A brushless alternator carries its rectifier on the shaft: an insulating disc, 294 mm across, turning at 1,500 rpm. Two identical conductors on the disc's outer face form the plus and minus poles of the bridge. Please design that conductor; we use 120 a year.

Each one holds and cools three stud diodes (M8, stud 11 mm long, 22 mm over corners, 25 g) and passes 95 A at 100 V DC to one field lead with an M8 ring. Measured from the shaft's axis:

- The disc has clearance holes for six diode studs on a 210 mm circle, 60° apart, the nearest 30° from the line where the two poles part.
- It has four M8 threads on the same circle, 15° to each side of the line where the two poles part.
- Six armature leads pass through 11 mm holes on a 272 mm circle and must not touch the conductor.
- The shaft's circlip is 103 mm across.

Under each screw also lies a varistor's 1 mm lug.

One part has to be busbar, heat sink and diode mount, so I make it of copper: a half ring 6 mm thick, laser-cut, drilled, tapped and tinned to keep the contacts clean.

It runs from 85 to 125 mm radius. The outer edge stays 5.5 mm inside the holes of the armature leads, and the inner edge is well clear of the circlip. Each half stops 12 mm short of the parting line, which leaves 24 mm between the poles.

The diodes screw straight into M8 threads, so their heat and current pass into the copper without a nut. The other 5 mm of stud ends in the disc's clearance holes. Beside a diode 32 x 6 mm of copper is left: 95 / 192 = 0.5 A/mm².

Two 9 mm holes take the M8 screws, and the field lead's ring goes under one of them. At 1,500 rpm the plate pulls on them with 0.64 kg x 0.073 m x (157 rad/s)² = 1.15 kN. Its three diodes add 0.075 kg x 0.070 m x (157 rad/s)² = 0.13 kN, so the two screws hold 1.28 kN.

CAD program (build123d, mm):

```python
"""Diode plate. One pole of the bridge: it cools three diodes and takes one field lead."""

from build123d import *

def both(half):
    return (-half, half)


def middle(limits):
    return (limits[0] + limits[1]) / 2


def row(first, pitch, count):
    return [first + k * pitch for k in range(count)]


def bolt_circle(diameter, count, start=None):
    """Points on a circle, the first half a pitch from the sketch's x axis unless start is given."""
    return [polar(diameter / 2, a) for a in row(180 / count if start is None else start, 360 / count, count)]


CUT = Mode.SUBTRACT
CLEAR = {5: 5.5, 6: 6.6, 8: 9, 10: 11, 12: 13.5, 16: 17.5, 20: 22, 24: 26}
RECTIFIER_D = 294
DIODES = bolt_circle(210, 6)
DIODE_PLATE_R = (85, 125)
DIODE_PLATE_THICK = 6
DIODE_PLATE_GAP = 24
PLATE_SCREWS = [polar(middle(DIODE_PLATE_R), side + angle) for side in (0, 180) for angle in both(15)]


def across(x):
    """The plane at x; a sketch on it has y and z, and it looks toward +x."""
    return Plane.YZ.offset(x)


def block(x, y, z, radius=0, axis=Axis.Z, mode=Mode.ADD):
    """A block between the given limits, with its edges along axis rounded."""
    with BuildPart() as feature:
        with Locations((min(x), min(y), min(z))):
            Box(max(x) - min(x), max(y) - min(y), max(z) - min(z), align=Align.MIN)
        if radius:
            fillet(feature.edges().filter_by(axis) if axis else feature.edges(), radius)
    add(feature.part, mode=mode)


def bosses(plane, points, diameter, length, mode=Mode.ADD):
    with BuildSketch(plane) as sketch:
        with Locations(*points):
            Circle(diameter / 2)
    extrude(sketch.sketch, length, dir=plane.z_dir, mode=mode)


def holes(plane, points, diameter, depth):
    bosses(plane, points, diameter, depth, CUT)


def turned(plane, profile, at=(0, 0), mode=Mode.ADD):
    """Revolves points (radius, height above the plane) about the plane's normal through at; a third number rounds that corner."""
    centre = plane.from_local_coords(tuple(at))
    with BuildSketch(Plane(centre, plane.x_dir, -plane.y_dir)) as sketch:
        Polygon(*[point[:2] for point in profile], align=None)
        for point in profile:
            if point[2:]:
                fillet(sketch.vertices().sort_by_distance((*point[:2], 0))[0], point[2])
    revolve(sketch.sketch, Axis(centre, plane.z_dir), mode=mode)


def eased(profile, size=1):
    """An anticlockwise turned profile with its square outside corners chamfered."""
    points, result = [Vector(point) for point in profile], []
    for before, corner, after in zip(points[-1:] + points, points, points[1:] + points):
        into, onward = (corner - before).normalized(), (after - corner).normalized()
        roomy = min((corner - before).length, (after - corner).length) > 2 * size
        result += [corner - into * size, corner + onward * size] if corner.X and roomy and into.cross(onward).Z > 0.99 else [corner]
    return [(point.X, point.Y) for point in result]


def round_x(outside, bore, length, edge=0):
    profile = [(bore / 2, 0), (outside / 2, 0), (outside / 2, length), (bore / 2, length)]
    with BuildPart() as part:
        turned(across(0), eased(profile, edge) if edge else profile)
    return part.part


with BuildPart() as part:
    add(round_x(2 * DIODE_PLATE_R[1], 2 * DIODE_PLATE_R[0], DIODE_PLATE_THICK))
    block((0, DIODE_PLATE_THICK), both(RECTIFIER_D), (-RECTIFIER_D, DIODE_PLATE_GAP / 2), mode=CUT)
    holes(across(0), DIODES, 8, DIODE_PLATE_THICK)
    holes(across(0), PLATE_SCREWS, CLEAR[8], DIODE_PLATE_THICK)

result = part.part
```
